Three steel blades must swing together to earth three cable ends in a switchgear bay. I need the shaft that carries them.

It runs level from front to back, through two 1.5 mm sheets whose outer faces are 840 mm apart. The datum is the front one's outer face. The blades, 5 mm thick and 0.25 kg each, sit at 270, 460 and 650 mm. A steel crank lever, 6 mm thick, is centred at 62 mm, and an earthing braid joins at 110 mm. We'll bore blades, lever and sheets to suit you.

Each blade reaches 203 mm out into a clip that grips with 8 N a side. Back-fed current can reach about 580 A. It turns 90° a few times a year. 300 a year.

The forces are small, so straightness and welding decide this part. If it sags or twists, the blades miss their clips.

Bright S235 bar, 20 mm, is straight as delivered and welds to the steel blades and lever. Under its own weight and the blades' it sags about 0.14 mm. Its 314 mm² carries 580 A at under 2 A/mm². Tinning after welding protects the joints.

Each end is turned down to a 12 mm journal that runs in the sheet itself; a few turns a year don't call for a bush. The shoulders stand 836 mm apart, leaving 0.5 mm of play at each sheet, and they stop the shaft from sliding out. The journals pass 2 mm beyond the outer faces, for an overall length of 844 mm.

The part in build123d (millimetres):

```python
"""Earthing shaft."""

from build123d import *

THIN = 1.5
HV_DEPTH = 840
END_PLAY = 0.5
EARTHING_SHAFT_D = 20
EARTHING_JOURNAL = 12
CENTRE = [(0, 0)]
WAY = {"X": Vector(1, 0, 0), "Y": Vector(0, 1, 0), "Z": Vector(0, 0, 1)}


def across(axis, at):
    return {"X": Plane.YZ.offset(at), "Y": Plane.XZ.offset(-at), "Z": Plane.XY.offset(at)}[axis]


def pad(sketch, axis, start, end, mode=Mode.ADD):
    """Extrudes a sketch along an axis."""
    extrude(across(axis, min(start, end)) * sketch, amount=abs(end - start), dir=WAY[axis], mode=mode)


def circles(d, places=CENTRE):
    with BuildSketch() as sketch:
        with Locations(*places):
            Circle(d / 2)
    return sketch.sketch


def bosses(d, axis, start, end, places=CENTRE):
    pad(circles(d, places), axis, start, end)


with BuildPart() as shaft:
    bosses(EARTHING_SHAFT_D, "Y", THIN + END_PLAY, HV_DEPTH - THIN - END_PLAY)
    bosses(EARTHING_JOURNAL, "Y", -2, HV_DEPTH + 2)

result = shaft.part
```
